The thumb presses this part 7 mm down to strip a pipette's tip. z 0 is the floor of its pocket in the handle, which is also its lower stop; x runs outwards from the plunger axis.

- Pocket: 14 mm deep, out to x 21, 17 mm wide there. Its inner face bulges at 40 mm radius to x 13.
- Pocket floor: 2.5 mm thick, can be slotted from x 13 to 19, 11.4 mm wide.
- Below that floor, on the plunger's side: a handle wall out to x 12.3 and, from z -30 down, the counter's gears and click spring out to x 15.2. Handle rails, from 4.1 mm either side of the middle, reach x 16.8.
- Return spring: 3.6 mm, at x 15, on z 0; 2.3 N when 29 mm long.
- Counter frame: top at z -75.5, underside at z -87.5, with an 11.4 mm wide opening from x 16.8. It must stop the part's upward travel.
- Ejector sleeve: tab 6.6 mm wide and 2.5 mm thick, top at z -89.3, x 14 to 19. Push it down, lift it back, and let it pull off by hand.

Thumb load 30 N. 100,000 a year.

The push has to travel 73 mm between the pocket floor and the counter frame. A plain 11 x 1.8 mm POM strip at x 17 buckles there at π² x 2700 x 5.35/73² = 27 N, short of the 30 N load. Two webs behind it, 3.7 mm deep at the top and 1.5 mm lower down, roughly triple its stiffness.

POM slides well and makes good snap prongs. At the foot a central tongue pushes the tab. Two prongs, 14 mm long down to their catch, lift it on 0.9 mm barbs with 50° ramps, so a firm pull frees the sleeve with the pusher down. Barbs on the prongs' outer sides catch under the counter frame and end the upward travel.

The 22 mm skirt stands 7 mm deep in the pocket at rest. The thumb pad reaches out to x 31. A 4.4 mm wide cell cages the spring. The mould opens sideways, so the hollows face the handle.

CAD program (CadQuery, mm):

```python
"""Ejector pusher, drawn fully pressed: z 0 is the skirt's lower edge, which at rest stands 7 mm above the pocket's floor."""

from math import radians, tan
import cadquery as cq

DRAFT = 0.5  # degrees
PLAY = 0.2
CLOSE_PLAY = 0.1
END_PLAY = 0.3
EJECT = 7
TIP_L = 75
TIP_SEAT = 9
EJECT_GAP = 3
CONE_L = 109
CONE_THREAD_L = 8
CONE_FLANGE_T = 1.5
BARREL_BACK = 13
BARREL_R = 40
CHANNEL_FLOOR = 95.5
SKIRT_PLAN, SKIRT_CORNER, SKIRT_H, PUSHER_WALL = [(10, 8.9), (20.8, 8.3)], 2.4, 22, 1.4
PAD_PLAN, PAD_CORNER, PAD_H, PAD_TILT = [(10, 10.2), (31.3, 7)], 5, 8, 8
PAD_HOLLOW = [(10, 16.6, 4.2, 3.2), (28.5, 10.6, 1.3, 2.05)]  # x, width, height, middle above the skirt
BLADE_X, BLADE_T, BLADE_W, PRONG_L, TAB_W, TAB_T = 17, 1.8, 11, 14, 6.6, 2.5
WEB_Y, WEB_SIDE = (2.2, 3.8), [(3.7, 1), (3.7, -16), (1.5, -32), (1.5, -70), (0, -74)]  # the blade's webs: depth, height
FORK_SLIT, FORK_BARB, FORK_RAMP, STOP_BARB = 1.6, 0.9, 50, 0.9  # the sleeve pulls off the ramps with about 14 N
CAGE_W = 4.4
CELL_Y = 5.1
CELL_W = 3.6
Z_CONE = TIP_L - TIP_SEAT
Z_SLEEVE = TIP_L + EJECT_GAP
Z_HANDLE = 159
Z_FRAME = Z_CONE + CONE_L - CONE_THREAD_L
Z_CHANNEL = Z_HANDLE + CHANNEL_FLOOR
Z_PUSHER = Z_CHANNEL + EJECT
SLEEVE_L = Z_FRAME - CONE_FLANGE_T - END_PLAY - Z_SLEEVE
BLADE_L = Z_PUSHER - Z_SLEEVE - SLEEVE_L
PRONG_ROOT = PRONG_L - BLADE_L - TAB_T


def plan(half, corner):
    """An outline from its +Y half, left to right, with the two corners of the right end rounded."""
    points = [(x, -y) for x, y in half] + half[::-1]
    return cq.Sketch().polygon(points + points[:1]).vertices(">X").fillet(corner)


def pusher_pockets():
    """Hollows of the thumb pad and skirt, open toward the handle; the middle one cages the spring"""
    front, back = SKIRT_PLAN[0][0], SKIRT_PLAN[1][0] - PUSHER_WALL
    sections = [
        cq.Sketch().rect(width, height).vertices().fillet(height / 3)
        .moved(cq.Location((0, SKIRT_H + middle, x)))
        for x, width, height, middle in PAD_HOLLOW
    ]
    pockets = cq.Workplane("YZ").placeSketch(*sections).loft()
    for y, width, low, end in ((0, CAGE_W, PUSHER_WALL, back), (0, CAGE_W, -1, BLADE_X),
                               (CELL_Y, CELL_W, PUSHER_WALL, back), (-CELL_Y, CELL_W, PUSHER_WALL, back)):
        pockets = pockets.union(
            cq.Workplane("YZ", origin=(front, 0, 0))
            .center(y, (low + SKIRT_H) / 2)
            .rect(width, SKIRT_H - low)
            .extrude(end - front, taper=DRAFT)
        )
    return pockets


def pusher_blade():
    """A webbed blade. Its tongue pushes the sleeve's tab; two prongs lift the tab on ramps, and their outer barbs stop under the counter frame"""
    y, edge, catch, stop = TAB_W / 2 + CLOSE_PLAY, BLADE_W / 2, -BLADE_L - TAB_T, Z_FRAME - Z_PUSHER
    crest, end = catch - FORK_BARB / tan(radians(FORK_RAMP)), catch - 2.6
    web_middle = sum(WEB_Y) / 2
    side = (
        cq.Workplane("XZ")
        .polyline([(BLADE_X, 1)] + [(BLADE_X - depth, height) for depth, height in WEB_SIDE])
        .close()
        .extrude(edge, both=True)
    )
    webs = (
        cq.Workplane("ZY", origin=(BLADE_X, 0, 0))
        .pushPoints([(0, -web_middle), (0, web_middle)])
        .rect(2 * BLADE_L, WEB_Y[1] - WEB_Y[0])
        .extrude(WEB_SIDE[0][0], taper=DRAFT)
        .intersect(side)
    )
    fork = (
        cq.Workplane("YZ", origin=(BLADE_X, 0, 0))
        .moveTo(0, 1)
        .lineTo(0, -BLADE_L)
        .lineTo(y - FORK_SLIT, -BLADE_L)
        .lineTo(y - FORK_SLIT, PRONG_ROOT)
        .threePointArc((y - FORK_SLIT / 2, PRONG_ROOT + FORK_SLIT / 2), (y, PRONG_ROOT))
        .lineTo(y, catch)
        .lineTo(y - FORK_BARB, crest)
        .lineTo(y - FORK_BARB, crest - 0.3)
        .lineTo(y + 0.1, end)
        .lineTo(edge - 0.6, end)
        .lineTo(edge + STOP_BARB, stop - 1)
        .lineTo(edge + STOP_BARB, stop)
        .lineTo(edge, stop)
        .lineTo(edge, 1)
        .close()
        .extrude(BLADE_T)
        .mirror("XZ", union=True)
    )
    return fork.union(webs)


def pusher_pad():
    """The thumb pad, with a sloping top and a slightly drafted underside"""
    left, right = PAD_PLAN[0][0] - 1, PAD_PLAN[1][0] + 1
    top, bottom = tan(radians(PAD_TILT)), tan(radians(1))
    side = (
        cq.Workplane("XZ")
        .polyline([
            (left, SKIRT_H + (left - SKIRT_PLAN[1][0]) * bottom),
            (right, SKIRT_H + (right - SKIRT_PLAN[1][0]) * bottom),
            (right, SKIRT_H + PAD_H - right * top),
            (left, SKIRT_H + PAD_H - left * top),
        ])
        .close()
        .extrude(2 * PAD_PLAN[0][1], both=True)
    )
    return (
        cq.Workplane("XY", origin=(0, 0, SKIRT_H - 1))
        .placeSketch(plan(PAD_PLAN, PAD_CORNER))
        .extrude(PAD_H + 1)
        .intersect(side)
        .faces(">Z").edges("not <X").fillet(2.2)
        .faces("<Z").edges("not <X").fillet(0.8)
    )


skirt = cq.Workplane("XY").placeSketch(plan(SKIRT_PLAN, SKIRT_CORNER)).extrude(SKIRT_H + 1)
barrel = (
    cq.Workplane("XY", origin=(BARREL_BACK - BARREL_R, 0, -1))
    .circle(BARREL_R + PLAY)
    .extrude(SKIRT_H + PAD_H + 2)
)

result = (
    pusher_pad()
    .union(skirt)
    .cut(barrel)
    .cut(pusher_pockets())
    .union(pusher_blade())
)
```
